- Body of a drawer that brings a glass-topped UV lamp out to the user; 800 a year.
- Datum: centre line, rear of the drawer's front plate, box underside.
- Slides: mounting faces 289.8 mm apart; M4 screws 17 mm up, at 30.5, 48.5, 133.5 and 213.5 mm back.
- Behind the front plate: a 5 mm slot for a shield's feet, open below to drain. A welded-in spacer fills its middle 143 mm, round the handle.
- Top plate: underside 60.5 mm up, rear edge 237.5 mm back, on foam 2 mm thick when fitted. Its rails have M3 threads 51.5 mm up, at 28.5 and 208.5 mm back. It must settle onto the glass's bed.
- Lamp pan: 176 mm square, M3 screws on a 108 mm square centred 126.5 mm back.
- Handle: 94 × 42 mm, centred 30 mm up, reaching inside.
- Cable grommet: 10 mm hole at the back, 54 mm right, 25 mm up.
- A 20 N hand presses through glass and pan. Buffer gets spilled.

One blank of 1.5 mm DC01 steel gives the floor and four walls. It is laser-cut and bent, its corners are welded shut against spills and stray UV, and it is powder-coated.

The walls end 58.5 mm up, all at one level, so the top's foam closes on an unbroken rim. The side walls run 5 mm past the front wall to the front plate. They close the slot's ends, while the floor stops short and leaves it open below.

Upright slots of 3.4 × 5 mm take the rails' screws. They let the top come down until the glass lies on its bed, and only then are the screws tightened. The slides and the pan screw into pressed-in nuts, as 1.5 mm of steel holds only two turns of an M4 thread and three of an M3. An opening of 96.6 × 43.6 mm in the front wall lets the handle through, and the spacer shuts the slot round it.

With the hand mid-floor, a strip as wide as the pan sees 20 × 287 / 4 / (176 × 1.5² / 6) = 22 MPa.

The model, in build123d:

```python
"""Drawer box. The brief's datum lies at x = 0, y = 11.5, z = 50; y runs to the back."""

from math import copysign
from build123d import *

UP = (0, 0, 1)
DOWN = (0, 0, -1)
FRONT = (0, -1, 0)
BACK = (0, 1, 0)
RIGHT = (1, 0, 0)
SIDES = (-1, 1)
CUT = Mode.SUBTRACT
UNDER = (Align.CENTER, Align.CENTER, Align.MAX)
T = 1.5
M = T / 2  # from a face to the middle of the sheet
BEND = 2 * T  # outside radius
M3_CLEAR = 3.4
CLINCH_M3 = 4.2
CLINCH_M4 = 5.4
HALF = 190
HANDLE_Y = 180
HANDLE_Z = 446
HANDLE_CUT = (88.6, 42.6)
HANDLE_LIP = 10
BOX_X = 158
BOX_BACK = 295
AXIS_Y = 138  # the middle of the glass and of the lamp pan
BOARD_T = 1.6
SLIDE_W = 13.1
SLIDE_L = 250
SLIDE_T = 1.2
SLIDE_Y = 12
SLIDE_Z = 67
DRAWER_X = BOX_X - SLIDE_W
DRAWER_Y = (11.5, 248)
DRAWER_Z = (50, 112)
INNER_HOLES = (30, 48, 133, 213)
SLOT = 5  # between the drawer's front and its box: it takes the shield's tongues, and is open below
RIM_SEAL_SET = 2
RAIL_PLAY = 0.3
RIM = DRAWER_Z[1] - T - RIM_SEAL_SET
PAN_T = 2
PAN_X = 86
PAD_T = 0.5
UV_HOLES = 108
CABLE_X, CABLE_Z = 54, 75  # the drawer's cable


def at(point, way=UP, along=None):
    """A seat at that point, whose z looks the given way."""
    return Plane(point, x_dir=along, z_dir=way).location


def grid(w, h):
    return [Pos(sx * w / 2, sy * h / 2) for sx in SIDES for sy in SIDES]


def below(seats, depth):
    return [seat * Pos(0, 0, -depth) for seat in seats]


HANDLES = [at((s * HALF, HANDLE_Y, HANDLE_Z), (s, 0, 0), (0, s, 0)) for s in SIDES]
PULL = at((0, DRAWER_Y[0] - T, 75), FRONT, RIGHT)
*HANDLE_CUTS, PULL_CUT = (place * Pos(0, HANDLE_LIP / 2) for place in HANDLES + [PULL])
SLIDES = [at((s * BOX_X, SLIDE_Y + SLIDE_L / 2, SLIDE_Z), (-s, 0, 0), BACK) * Pos(-SLIDE_L / 2, 0, 0) for s in SIDES]
PAN = Pos(0, AXIS_Y, DRAWER_Z[0] + T)
UV_AT = PAN * Pos(0, 0, PAN_T + PAD_T)
RAILS = [Pos(0, 130, DRAWER_Z[1] - T) * Rot(0, 0, a) * Pos(DRAWER_X - T - RAIL_PLAY, 0) for a in (180, 0)]
RAIL_HOLES = [at((0, s * 90, -9), RIGHT, BACK) for s in SIDES]
WALL_GROMMET, DRAWER_GROMMET, PAN_GROMMET = (at((CABLE_X, y, CABLE_Z), BACK) for y in (BOX_BACK + M, DRAWER_Y[1] - M, AXIS_Y + PAN_X + PAN_T / 2))
INNER_SCREWS = [place * at((x, 0, SLIDE_W - SLIDE_T), DOWN) for place in SLIDES for x in INNER_HOLES]
FRAME_SCREWS = below([place * hole for place in RAILS for hole in RAIL_HOLES], -T - RAIL_PLAY)
UV_SCREWS = [UV_AT * p * Pos(0, 0, BOARD_T) for p in grid(UV_HOLES, UV_HOLES)]


def bent(plane, middle, start, end, t=T, radius=None):
    """Sheet folded along its middle line, from start to end along the plane's axis."""
    way = copysign(1, sum(plane.z_dir))
    with BuildPart() as sheet:
        with BuildSketch(plane.offset(way * start)):
            with BuildLine():
                FilletPolyline(*middle, radius=radius or 1.5 * t)
            trace(line_width=t)
        extrude(amount=way * (end - start))
    return sheet.part


def plate(w, h, t, r=0, z=0, draft=0):
    with BuildPart() as slab:
        with BuildSketch(Plane.XY.offset(z)):
            RectangleRounded(w, h, r) if r else Rectangle(w, h)
        extrude(amount=t, taper=draft)
    return slab.part


def put(shape, seats, mode=Mode.ADD):
    add([seat * shape for seat in seats], mode=mode)


def drill(seats, d, depth=8):
    with Locations(*seats):
        Cylinder(d / 2, depth, align=UNDER, mode=CUT)


def pull_way():
    """Room for the handle and its strap, behind the drawer's front."""
    return PULL_CUT * plate(HANDLE_CUT[0] + 8, HANDLE_CUT[1] + 1, SLOT + 2 * T, 2, -SLOT - 2 * T)


(face, back), low, x = DRAWER_Y, DRAWER_Z[0], DRAWER_X - M
front, foot = face + SLOT, low + BEND + T
with BuildPart() as box:
    add(bent(Plane.XZ, [(-x, RIM), (-x, low + M), (x, low + M), (x, RIM)], front + BEND, back - BEND))
    add(bent(Plane.YZ, [(front + M, RIM), (front + M, low + M), (back - M, low + M), (back - M, RIM)], BEND - DRAWER_X, DRAWER_X - BEND))
    put(plate(T, back - face, RIM - foot), [Pos(s * x, (face + back) / 2, foot) for s in SIDES])  # the sides run on to the drawer's front
    put(plate(2 * (DRAWER_X - T - 0.2), T, RIM - foot), [Pos(0, y, foot) for y in (front + M, back - M)])  # the corners are welded shut
    add(pull_way(), mode=CUT)
    drill(INNER_SCREWS, CLINCH_M4)
    put(plate(M3_CLEAR, 5, T, 1.6, -T), FRAME_SCREWS, CUT)  # slots let the glass come down on its bed
    drill(UV_SCREWS, CLINCH_M3)
    drill(below([DRAWER_GROMMET], -T), 10)

result = box.part
```
